This panel lines the recess round a vacuum oven's mouth and carries its door. Heights and x run from the chamber axis, depths from the cabinet's face.

- It goes on from the front over a 213 mm square flange. The hot tube behind is 203 square.
- Four ceramic spacers with M4 screws, x ±124.5, height ±89, end at depth 25.2.
- A gasket skirt, 218 square outside, ends at depth 24.
- Bezel opening: 264 wide, top at 134, back surface at depth 1.2. A control strip closes the bottom at -134, to depth 23.4.
- Behind the panel, an insulation frame fills depth 25.2 to 35.2 down to height -137. The floor insulation starts at depth 35.5.
- Hinge leaves sit at x -131.5, with M4 screws at depth 14, heights -120.5, -106.5, 60.5 and 74.5. The screws thread into a 6 mm steel bar behind the wall, which ties both leaves together.
- A keeper sits outside the right wall, x 132.7, with M4 screws at depth 12, heights -16 and 26. The latch cam enters from the front and swings through at heights -5 to 15, to depth 9.3.

Hinges and keeper need 1.5 mm adjustment in depth. The shut door pulls forward with 56 N. It weighs up to 3 kg, centred up to 142 mm in front of the cabinet when open. We build 600 a year.

The panel has to hold the door steady while standing off a hot chamber. I fold it from 1.2 mm DC01 as a shallow tray and powder coat it, since it lies outside the heated space. The spacer screws earth it to the earthed chamber, so the coat stays off their seats and off the undersides of their heads.

- **Opening, 214 mm square.** It passes the flange with 0.5 mm each side and then leaves 5.5 mm to the hot tube. The gasket skirt covers its edge by 2 mm.
- **Walls.** Top and sides fold forward and stop 0.5 mm behind the bezel, which covers the top edge and most of the side edges. The lower edge turns back 10 mm as a stiffener, because no wall supports it there.
- **Slots, 7 x 4.5 mm.** M4 screws move 1.5 mm either way in depth, so the door can be set to the gasket.
- **Cam notch.** It is 28 mm high and open to the front, because the cam enters from there.

The open door loads the spacer screws most: its 29.4 N hang 142 + 25 = 167 mm out, which pulls the upper left one with 29.4 x 167 / 178 = 28 N. I expect up to 75 °C on the panel, still to be measured.

The model, in FreeCAD:

```python
"""Front panel. x runs to the right and y up from the chamber axis; z runs toward the user from the web's front face, at depth 24."""

import math
import FreeCAD as App
import Part
from FreeCAD import Vector

RECESS_W = 263
RECESS_H = 268
RECESS_D = 24
SHEET = 1.2
PANEL_SCREWS = [(x, z) for x in (-124.5, 124.5) for z in (-89, 89)]
FLANGE = 213
SLAB_Y = 35.5
HINGE_Z = (-125, 56)
SET_SLOT = (7, 4.5)  # hinges and keeper are set to the gasket from the recess
LEAF_SCREW_Y = 14
LEAF_SCREWS = (4.5, 18.5)
HINGE_HOLES = [z + s for z in HINGE_Z for s in LEAF_SCREWS]
KEEPER_SCREWS = [(12, -16), (12, 26)]


def bent(corners, radii=(2 * SHEET, 2 * SHEET)):
    """Section of a folded sheet. The metal lies left of the corners; the inside radius is one thickness."""
    corners = [Vector(u, v, 0) for u, v in corners]
    ways = [(b - a).normalize() for a, b in zip(corners, corners[1:])]
    lefts = [Vector(-w.y, w.x, 0) * SHEET for w in ways]
    near, far = [corners[0]], [corners[0] + lefts[0]]
    for i, r in enumerate(radii):
        a, b = ways[i], ways[i + 1]
        start = corners[i + 1] - a * r
        end = corners[i + 1] + b * r
        middle = start + b * r + (a - b) * (r / math.sqrt(2))
        near += [start, middle, end]
        far += [start + lefts[i], middle + (lefts[i] + lefts[i + 1]) * (1 / math.sqrt(2)), end + lefts[i + 1]]
    near.append(corners[-1])
    far.append(corners[-1] + lefts[-1])

    edges = []
    for points in (near, far[::-1]):
        for i in range(0, len(points) - 2, 3):
            edges.append(Part.LineSegment(points[i], points[i + 1]).toShape())
            edges.append(Part.Arc(*points[i + 1:i + 4]).toShape())
        edges.append(Part.LineSegment(points[-2], points[-1]).toShape())
        other = far[-1] if points is near else near[0]
        edges.append(Part.LineSegment(points[-1], other).toShape())
    return Part.Face(Part.Wire(edges))


def channel(half, web, tips):
    """Section of a U: half its outside width, and the heights of its web's outside and of its tips."""
    x = half if tips < web else -half
    return bent([(x, tips), (x, web), (-x, web), (-x, tips)])


x, y, rim = RECESS_W / 2 + SHEET, RECESS_H / 2 + SHEET, RECESS_D - SHEET - 0.5
low = -y - 3 * SHEET  # a lip turned back stiffens the lower edge

section = channel(x, -SHEET, rim)
section.Placement = App.Placement(Vector(0, y - 2 * SHEET, 0), App.Rotation(Vector(1, 0, 0), 90))
sides = section.extrude(Vector(0, -2 * y, 0))

half = x - 2 * SHEET - 0.5
section = bent([(low, RECESS_D + 0.3 - SLAB_Y), (low, -SHEET), (y, -SHEET), (y, rim)], (SHEET, 2 * SHEET))
section.Placement = App.Placement(Vector(-half, 0, 0), App.Rotation(Vector(1, 1, 1), 120))
ends = section.extrude(Vector(2 * half, 0, 0))

panel = sides.fuse(ends).removeSplitter()

opening = FLANGE + 1
cuts = [Part.makeBox(opening, opening, 3 * SHEET, Vector(-opening / 2, -opening / 2, -1.5 * SHEET))]
for u, v in PANEL_SCREWS:
    cuts.append(Part.makeCylinder(2.4, 3 * SHEET, Vector(u, v, -2 * SHEET)))

r = SET_SLOT[1] / 2
s = SET_SLOT[0] / 2 - r
slot = Part.Face(Part.Wire([
    Part.Arc(Vector(0, r, s), Vector(0, 0, s + r), Vector(0, -r, s)).toShape(),
    Part.LineSegment(Vector(0, -r, s), Vector(0, -r, -s)).toShape(),
    Part.Arc(Vector(0, -r, -s), Vector(0, 0, -s - r), Vector(0, r, -s)).toShape(),
    Part.LineSegment(Vector(0, r, -s), Vector(0, r, s)).toShape(),
])).extrude(Vector(SHEET, 0, 0))
for wall, screws in ((-x, [(LEAF_SCREW_Y, z) for z in HINGE_HOLES]), (x - SHEET, KEEPER_SCREWS)):
    for depth, z in screws:
        cuts.append(slot.translated(Vector(wall, z, RECESS_D - depth)))

cuts.append(Part.makeBox(3 * SHEET, 28, 22, Vector(x - 1.5 * SHEET, 5 - 14, rim - 11)))  # the latch cam passes

for tool in cuts:
    panel = panel.cut(tool)

result = panel.removeSplitter()
Part.show(result)
```
